Skeleton of a SCARA robot's outer arm, 600 a year. x runs from the elbow axis, with the tool shaft at -300; z is height above the table.

- Elbow adapter: 100 mm, from below to z 238; six M5 on a 91 circle and, at -90° on it, a 4 mm dowel. Its motor, 78 mm across corners, passes upward.
- Shaft's lower bearing: 56 mm, flange at z 227, six M4 on 64 from 30°.
- Upper bearing holder: 90 mm pilot at z 312; M5 at radius 49.5, ±75° and ±145°.
- Motor plates, M4 on 40 x 96: x -195.8, z 342; x -100.1, z 279. The first motor hangs to z 240.
- Belt at z 260, 15 wide: pulleys 80 mm (shaft) and 67 mm (second motor).
- Bellows plate, z 227: four M4 at radius 50 from 45°, one at 67 rearward; three 12 mm vents.
- Cable brackets: M4 at (±7, ±59), z 248.
- Earth lug: M4 at radius 47, 30°, z 248.
- Mastering key, 8 wide and 7 high: across the elbow's rim at 30°, 3 mm deep in each arm.
- Stop: 20 mm pin at radius 77, standing up to z 232, meets 16 x 22 x 10 buffers at ±150.5°, 30 kN.
- Inner arm's top: z 224 as far as 165 mm from the elbow, then climbing to 249 at the shoulder. Cover inside: radius 66 about the shaft at the nose, 72 about x 7.5 behind.
- Elbow peak: 73 N m.

Every feature opens upward or downward, so the frame can be sand-cast in A356 without a core. Walls have 1.2° of draft.

A floor 7 mm thick joins elbow and nose, with a deck at the elbow and a 14 mm pad at the nose, 18 mm thick round the shaft bearing. An upright horseshoe rib, 11 mm thick at its root, stiffens it. The rib passes on both sides of the motors and carries the posts for the holder and motor plates. It rises to z 339 beside the first motor and drops to 276 at the second, where less height is needed.

A milled channel leaves 2.5 mm round and under the belt. A shallow pocket gives the first motor 1.5 mm below it.

The stop buffers sit in a lug under the floor with 6 mm walls. A round pad thickens the floor above them, because 30 kN enters there.

The underside is milled first as the datum. Both shaft bearing seats are then cut in one set-up, so that they line up.

CAD program (build123d, mm):

```python
"""Frame."""

import math
from collections import namedtuple
from functools import cache
from build123d import *

def tan(degrees):
    return math.tan(math.radians(degrees))


def polar(r, degrees, x=0):
    return (x + r * math.cos(math.radians(degrees)), r * math.sin(math.radians(degrees)))


def circle_of(r, count, first=0, x=0):
    """The places of a bolt circle."""
    return [polar(r, first + 360 * k / count, x) for k in range(count)]


def both_sides(*places):
    return [(x, side * y) for x, y in places for side in (1, -1)]


def corners(dx, dy, x=0, y=0):
    return [(x + i * dx, y + j * dy) for i, j in ((1, 1), (-1, 1), (-1, -1), (1, -1))]


Holes = namedtuple("Holes", "kind size places z depth way through sink", defaults=(-1, False, 0))
PITCH = {3: 0.5, 4: 0.7, 5: 0.8, 6: 1, 8: 1.25, 10: 1, 25: 1.5}
TAP_DRILL = {3: 2.5, 4: 3.3, 5: 4.2, 6: 5, 8: 6.8, 10: 9}
CLEARANCE = {3: 3.4, 4: 4.5, 5: 5.5, 6: 6.6, 10: 11}
COUNTERBORE = {4: 8, 8: 18, 10: 22}
COUNTERSINK = {3: 6.8, 4: 9.1}
DRILL_POINT, TAP_ROOM, REAM_ROOM = 140, 3, 1  # blind holes are drilled three pitches past the thread, or 1 past the reamer
PLAY, LEAD_IN = 0.015, 0.5  # a pilot's clearance on the radius; the chamfer of seats and spigots
CAST_BLEND = 3
DOWEL, DOWEL_L, DOWEL_FIT = 4, 12, 0.03  # a dowel clocks each link on its drive: half of it is pressed in, and half slides


def dowel_hole(place, z, way=-1, pressed=True):
    return Holes("ream", DOWEL + (-DOWEL_FIT if pressed else DOWEL_FIT), [place], z, DOWEL_L / 2 + (not pressed), way)


ARM2 = 300
J2_RANGE = 150
MASTER_KEY, MASTER_TURN = (8, 7), 30  # the mastering key's width and height; its slot in the elbow's rim lies at this angle to x
STOP_OVER, BUFFER_T, BUFFER_CORNER, GLUE = 0.5, 10, 6, 0.15  # degrees past the range at which they touch; the buffers' height, rear corners and glue gap
MOTOR_NECK_H = 5
Gear = namedtuple("Gear", "r bolt_r screw length ring_top spline_r spline_bolt_r spline_z top pitch_r seat_ring spline_ring")
J2_GEAR = Gear(45, 42, 3, 30, 22, 35, 31, 24, 33, 25.4, 74, 53)
ADAPTER_WEB = 17
MOTOR_POCKET_R = 41
ARM_TOP = 224
ELBOW_R = 65.5
J2_FLOOR = 188
J2_SEAT = J2_FLOOR + J2_GEAR.top
J2_SEAL_R = 52.5
STOP_R = 77
PIN_R = 10
BUFFER, BUFFER_SEAT, LUG_WALL, LUG_PAD_R = (16, 22), 4, 6, 34  # length, width; the hollow's depth; the lug's wall round the buffer; the pad that thickens the floor over it
COVER_UNDER = 234
REAR_X = 7.5
BRACKET_TOE = 65
BRACKET_FOOT = 14
BRACKET_SCREWS = [(-7, 59), (7, 59)]
BELT_PITCH = 5
BELT_BACK = 1.17
BELT_ROOM, CHANNEL_FLOOR = 2.5, 250  # the roll belt runs in a milled channel of the frame
Belt = namedtuple("Belt", "teeth nut_teeth motor_teeth z")
LIFT_BELT, ROLL_BELT = Belt(70, 36, 20, 366), Belt(126, 50, 42, 260)
PULLEY_FACE = 18
PULLEY_FLANGE = 1.5
PULLEY_HUB = 8.5


def pitch_r(teeth):
    return teeth * BELT_PITCH / (2 * math.pi)


def centres(belt):
    """The distance between the pulleys at which the belt is taut."""
    r1, r2, span = pitch_r(belt.nut_teeth), pitch_r(belt.motor_teeth), 100
    for _ in range(20):
        lean = math.asin((r1 - r2) / span)
        span = (belt.teeth * BELT_PITCH - r1 * (math.pi + 2 * lean) - r2 * (math.pi - 2 * lean)) / (2 * math.cos(lean))
    return span


LIFT_X, ROLL_X = centres(LIFT_BELT) - ARM2, centres(ROLL_BELT) - ARM2  # about J2
BELT_OFF = MOTOR_NECK_H + PULLEY_HUB + PULLEY_FLANGE + PULLEY_FACE / 2  # from a motor's face to its belt
LIFT_FACE, ROLL_FACE = LIFT_BELT.z - BELT_OFF, ROLL_BELT.z + BELT_OFF
MOTOR_PLATE_T = 5
ENCODER_POCKET_R, ENCODER_POCKET_Z = 34.5, 238.5  # milled under the lift motor, with room for its plate to slide
RING_R = 28
RING_SCREWS = circle_of(32, 6, 30)
PLATE_R = 58
PLATE_TAB = 76
PLATE_TAB_HALF = 26
PLATE_SCREWS = [*circle_of(50, 4, 45), (67, 0)]
VENTS = [polar(49, turn) for turn in (-18, 0, 18)]
VENT_D = 12
BOSS_UNDER, NOSE_UNDER, FLOOR_TOP, FRAME_NOSE_R, FRAME_REAR_R, FRAME_DRAFT = 225, 227, 241, 64.5, 70, 1.2
DECK_R, DECK_Z, DECK_RING_R, DECK_TOP, J2_ADAPTER_R, J2_DRIVE_R = 61, 246, 53, 248, 50, 45.5
J2_ADAPTER_TOP = J2_SEAT + ADAPTER_WEB
SPINE_Y, SPINE_T, POST_R, NUT_BOSS_R, NUT_BOSS_TOP = 48, 11, 6.5, 40, 245
HOLDER_Z = 312
HOLDER_PILOT_R = 45
HOLDER_PILOT_H = 2.5
SPINE_TOPS = [(-370, 308), (-245, 308), (-222, LIFT_FACE - 3), (-170, LIFT_FACE - 3), (-136, 276), (-66, 276), (-36, DECK_Z - 2)]
PLATE_POSTS = corners(20, SPINE_Y)
HOLDER_POSTS = both_sides(polar(49.5, 75), polar(49.5, 145))
J2_DRIVE_HOLES = Holes("clear", 5, circle_of(J2_DRIVE_R, 6), DECK_TOP, DECK_TOP - J2_ADAPTER_TOP, through=True)
BRACKET_HOLES = Holes("tap", 4, both_sides(*BRACKET_SCREWS), DECK_TOP, 10)
HOLDER_HOLES = Holes("tap", 5, [(x - ARM2, y) for x, y in HOLDER_POSTS], HOLDER_Z, 14)
LIFT_HOLES = Holes("tap", 4, [(x + LIFT_X, y) for x, y in PLATE_POSTS], LIFT_FACE, 12)
ROLL_HOLES = Holes("tap", 4, [(x + ROLL_X, y) for x, y in PLATE_POSTS], ROLL_FACE - MOTOR_PLATE_T, 12)
RING_HOLES = Holes("tap", 4, [(x - ARM2, y) for x, y in RING_SCREWS], NOSE_UNDER, 12, 1)
PLATE_HOLES = Holes("tap", 4, [(x - ARM2, y) for x, y in PLATE_SCREWS], NOSE_UNDER, 8, 1)
VENT_HOLES = Holes("drill", VENT_D, [(x - ARM2, y) for x, y in VENTS], NOSE_UNDER, FLOOR_TOP - NOSE_UNDER, 1, True)
FRAME_DOWEL_HOLE = dowel_hole(polar(J2_DRIVE_R, -90), J2_ADAPTER_TOP, 1)
FRAME_TOOLING_HOLE = Holes("ream", 6, [(-ARM2 - 48, 0)], NOSE_UNDER, 6, 1)  # clocks the casting in its second set-up
FRAME_EARTH_R, FRAME_EARTH_TURN = 47, 30
FRAME_EARTH_HOLE = J2_DRIVE_HOLES._replace(kind="tap", size=4, places=[polar(FRAME_EARTH_R, FRAME_EARTH_TURN)])


def level(z, facing=1):
    return Plane((0, 0, z), x_dir=(1, 0, 0), z_dir=(0, 0, facing))


def nearest(things, *places):
    return [things.sort_by_distance(place)[0] for place in places]


def edges_at(part, z):
    return [edge for edge in part.edges() if all(abs((edge @ t).Z - z) < 1e-3 for t in (0, 0.5, 1))]


def chamfered(points):
    """A turned outline of (r, z) corners; a third number chamfers that corner."""
    out = []
    for k, (r, z, *size) in enumerate(points):
        for r1, z1, *_ in (points[k - 1], points[(k + 1) % len(points)]) if size else ():
            share = size[0] / math.hypot(r1 - r, z1 - z)
            out.append((r + (r1 - r) * share, z + (z1 - z) * share))
        out += [] if size else [(r, z)]
    return out


def section(points, rounds=()):
    """Half a round piece's section, ready to revolve about z; rounds are (r, z, radius)."""
    with BuildSketch(Plane.XZ) as half:
        with BuildLine():
            Polyline(*chamfered(points), close=True)
        make_face()
        for r, z, radius in rounds:
            fillet(nearest(half.vertices(), (r, z)), radius)
    return half.sketch


def ream_drill(d):
    return round(d - 0.2, 1) if d < 13 else round(d) - 0.25


def hole_form(holes):
    """One hole of a set, from its mouth down: counterbore or countersink, shank or thread, tap drill and point."""
    r, deep = (CLEARANCE[holes.size] if holes.kind == "clear" else holes.size) / 2, holes.depth + holes.through
    if holes.sink == "cone":
        points = [(COUNTERSINK[holes.size] / 2, 0), (r, r - COUNTERSINK[holes.size] / 2)]
    elif holes.sink:
        points = [(COUNTERBORE[holes.size] / 2, 0), (COUNTERBORE[holes.size] / 2, -holes.sink), (r, -holes.sink)]
    else:
        points = [(r, 0)]
    points.append((r, -deep))
    if holes.kind in ("tap", "ream") and not holes.through:
        r, past = (TAP_DRILL[holes.size] / 2, TAP_ROOM * PITCH[holes.size]) if holes.kind == "tap" else (ream_drill(holes.size) / 2, REAM_ROOM)
        points += [(r, -deep), (r, -deep - past)]
        deep += past
    with BuildPart() as form:
        revolve(section([(0, 0), *points, (0, -deep - (0 if holes.through else r / tan(DRILL_POINT / 2)))]))
    return form.part


def drill(*sets, on=Plane.XY):
    """Cuts sets of holes in the part that is being built."""
    for holes in sets:
        form = hole_form(holes)
        add([on * Pos(x, y, holes.z) * Rot(180 * (holes.way > 0), 0, 0) * form for x, y in holes.places], mode=Mode.SUBTRACT)


def oval(z, x0, r0, x1, r1, side_r=None):
    """Two round ends at height z, joined by tangent lines, or by tangent arcs of side_r."""
    span = x1 - x0
    if side_r:
        along = (span**2 + (side_r - r0) ** 2 - (side_r - r1) ** 2) / (2 * span)
        t0, t1 = math.degrees(math.acos(-along / (side_r - r0))), math.degrees(math.acos((span - along) / (side_r - r1)))
    else:
        t0 = t1 = math.degrees(math.acos((r0 - r1) / span))
    with BuildSketch(level(z)) as plan:
        with BuildLine():
            ThreePointArc(polar(r0, -t0, x0), (x0 - r0, 0), polar(r0, t0, x0))
            ThreePointArc(polar(r1, t1, x1), (x1 + r1, 0), polar(r1, -t1, x1))
            for side in (1, -1):
                ends = polar(r0, side * t0, x0), polar(r1, side * t1, x1)
                RadiusArc(*ends, side * side_r) if side_r else Line(*ends)
        make_face()
    return plan.sketch


def discs(z, r, places=((0, 0),)):
    with BuildSketch(level(z)) as plan:
        with Locations(*places):
            Circle(r)
    return plan.sketch


def turned_piece(outline, *holes, rounds=()):
    with BuildPart() as piece:
        revolve(section(outline, rounds))
        drill(*holes)
    return piece.part


def master_slot(r0, r1, turn=0, x=0):
    """A slot for the mastering key, from radius r0 to r1 about a joint."""
    with BuildSketch() as slot:
        with Locations(Pos(x, 0) * Rot(0, 0, turn)):
            with Locations(((r0 + r1) / 2, 0)):
                SlotOverall(r1 - r0, MASTER_KEY[0])
    return slot.sketch


def buffer_plan(size, front, grow=0, run_out=0):
    """A buffer whose face lies at x = front; with grow and run_out, its pocket."""
    with BuildSketch() as plan:
        with Locations((front - run_out, 0)):
            Rectangle(size[0] + run_out + grow, size[1] + 2 * grow, align=(Align.MIN, Align.CENTER))
        fillet(plan.vertices() if run_out else plan.vertices().group_by(Axis.X)[-1], BUFFER_CORNER)
    return plan.sketch


def cast_boss(x, r, root, top, draft=0):
    """A round boss that stands on a wall at height root, or hangs from it, with a blend."""
    foot, back = r + CAST_BLEND, root - math.copysign(1, top - root)
    return Pos(x, 0) * turned_piece([(0, back), (foot, back), (foot, root), (r, root), (r - abs(top - root) * tan(draft), top), (0, top)], rounds=[(r, root, CAST_BLEND - 0.5)])


J2_SLOT_DEEP, J2_SLOT_FROM = (MASTER_KEY[1] - BOSS_UNDER + ARM_TOP) / 2, J2_SEAL_R + 3
LUG_STOPS = [Rot(0, 0, side * (J2_RANGE + STOP_OVER)) * Pos(STOP_R, 0) * Rot(0, 0, side * 90) for side in (1, -1)]  # each one's origin is the pin's centre as it touches, and its x points into the buffer
BUFFER_FACE = PIN_R - BUFFER_SEAT


def plate_plan(z, x=0, facing=1):
    """The lower bellows plate and its pad: round, with a tab to the rear."""
    with BuildSketch(level(z, facing).shift_origin((x, 0, z))) as plan:
        Circle(PLATE_R)
        Rectangle(PLATE_TAB, 2 * PLATE_TAB_HALF, align=(Align.MIN, Align.CENTER))
        fillet(nearest(plan.vertices(), *both_sides((PLATE_TAB, PLATE_TAB_HALF))), 8)
        fillet(nearest(plan.vertices(), *both_sides((PLATE_R - 6, PLATE_TAB_HALF))), 15)
    return plan.sketch


def floor_plan(z, grow=0):
    return oval(z, -ARM2, FRAME_NOSE_R + grow, REAR_X, FRAME_REAR_R + grow)


@cache
def frame_casting(stock=0):
    """Floor, elbow deck and a horseshoe spine with posts for the nut holder and the motor plates; stock stands on each face that is machined."""
    with BuildPart() as spine:
        for side, mode in ((1, Mode.ADD), (-1, Mode.SUBTRACT)):
            radii = [(z, SPINE_Y + side * (SPINE_T / 2 - (z - FLOOR_TOP) * tan(FRAME_DRAFT))) for z in (FLOOR_TOP, LIFT_FACE)]
            loft([oval(z, -ARM2, r, 0, r) for z, r in radii], ruled=True, mode=mode)
        with BuildSketch(Plane.XZ):
            Polygon((SPINE_TOPS[0][0], 0), (SPINE_TOPS[-1][0] + 10, 0), *SPINE_TOPS[::-1], align=None)
        extrude(amount=100, both=True, mode=Mode.INTERSECT)
    with BuildPart() as frame:
        loft([floor_plan(COVER_UNDER), floor_plan(FLOOR_TOP, (COVER_UNDER - FLOOR_TOP) * tan(FRAME_DRAFT))], ruled=True)
        with BuildSketch(level(COVER_UNDER, -1)) as boss:  # the boss that shows above the first arm, and the stop lug before it
            Circle(ELBOW_R)
            outer = BUFFER[1] / 2 + LUG_WALL
            flank = [tuple((LUG_STOPS[0] * Pos(x, y)).position)[:2] for x, y in ((BUFFER_FACE, 2 * outer), (BUFFER_FACE, -outer), (BUFFER_FACE + BUFFER[0] + LUG_WALL, -outer))]
            Polygon(*flank, *[(x, -y) for x, y in flank[::-1]], align=None)
            fillet([v for v in boss.vertices() if v.X < 0], CAST_BLEND - 1)
        extrude(amount=COVER_UNDER - BOSS_UNDER + stock, taper=FRAME_DRAFT)
        extrude(plate_plan(COVER_UNDER, -ARM2, -1), amount=COVER_UNDER - NOSE_UNDER + stock, taper=FRAME_DRAFT)
        add(spine.part)
        fillet([e for e in edges_at(frame.part, FLOOR_TOP) if abs((e @ 0.5).Y) < SPINE_Y + SPINE_T and abs((e @ 0.5).X + ARM2 / 2) < ARM2 / 2 + SPINE_Y + SPINE_T], CAST_BLEND)
        add(cast_boss(0, DECK_R, FLOOR_TOP, DECK_Z, 5))
        with BuildSketch(level(FLOOR_TOP)):  # the deck's ring, with a pad for each cable bracket
            Circle(DECK_RING_R)
            RectangleRounded(2 * BRACKET_FOOT, 2 * BRACKET_TOE - 1, 5)
        extrude(amount=DECK_TOP + stock - FLOOR_TOP, taper=FRAME_DRAFT)
        add(cast_boss(-STOP_R, LUG_PAD_R, FLOOR_TOP, DECK_Z, 5))
        add(cast_boss(-ARM2, NUT_BOSS_R, FLOOR_TOP, NUT_BOSS_TOP, 10))
        for posts in (HOLDER_HOLES, LIFT_HOLES, ROLL_HOLES):
            with Locations(*posts.places):
                add(cast_boss(0, POST_R + (posts.z - FLOOR_TOP) * tan(FRAME_DRAFT), FLOOR_TOP, posts.z + stock, FRAME_DRAFT))
    return frame.part


def belt_channel():
    return oval(CHANNEL_FLOOR, -ARM2, pitch_r(ROLL_BELT.nut_teeth) + BELT_BACK + BELT_ROOM, ROLL_X, pitch_r(ROLL_BELT.motor_teeth) + BELT_BACK + BELT_ROOM)


def lug_pockets():
    return [at * buffer_plan(BUFFER, BUFFER_FACE, GLUE, BUFFER_CORNER) for at in LUG_STOPS]


def boss_slot():
    return master_slot(J2_SLOT_FROM, ELBOW_R + MASTER_KEY[0], MASTER_TURN)


with BuildPart() as frame:
    add(frame_casting())
    revolve(section([(0, BOSS_UNDER), (J2_ADAPTER_R + LEAD_IN, BOSS_UNDER), (J2_ADAPTER_R, BOSS_UNDER + LEAD_IN), (J2_ADAPTER_R, J2_ADAPTER_TOP),
                     (MOTOR_POCKET_R, J2_ADAPTER_TOP), (MOTOR_POCKET_R, DECK_TOP), (0, DECK_TOP)]), mode=Mode.SUBTRACT)  # the J2 adapter's seat
    bore = [(0, NOSE_UNDER), (RING_R + PLAY + LEAD_IN, NOSE_UNDER), (RING_R + PLAY, NOSE_UNDER + LEAD_IN), (RING_R + PLAY, NUT_BOSS_TOP), (0, NUT_BOSS_TOP)]
    revolve(Pos(-ARM2, 0) * section(bore), Axis((-ARM2, 0, 0), (0, 0, 1)), mode=Mode.SUBTRACT)  # the spline nut's seat
    extrude(discs(HOLDER_Z, HOLDER_PILOT_R, [(-ARM2, 0)]), amount=-HOLDER_PILOT_H - 0.5, mode=Mode.SUBTRACT)  # the nut holder's pilot
    extrude(belt_channel(), amount=LIFT_FACE - CHANNEL_FLOOR, mode=Mode.SUBTRACT)
    extrude(discs(ENCODER_POCKET_Z, ENCODER_POCKET_R, [(LIFT_X, 0)]), amount=FLOOR_TOP - ENCODER_POCKET_Z, mode=Mode.SUBTRACT)
    for pocket in lug_pockets():
        extrude(level(BOSS_UNDER) * pocket, amount=BUFFER_T, mode=Mode.SUBTRACT)
    extrude(level(BOSS_UNDER) * boss_slot(), amount=J2_SLOT_DEEP, mode=Mode.SUBTRACT)
    drill(J2_DRIVE_HOLES, BRACKET_HOLES, HOLDER_HOLES, LIFT_HOLES, ROLL_HOLES, RING_HOLES, PLATE_HOLES, VENT_HOLES, FRAME_DOWEL_HOLE, FRAME_EARTH_HOLE, FRAME_TOOLING_HOLE)

result = frame.part
```
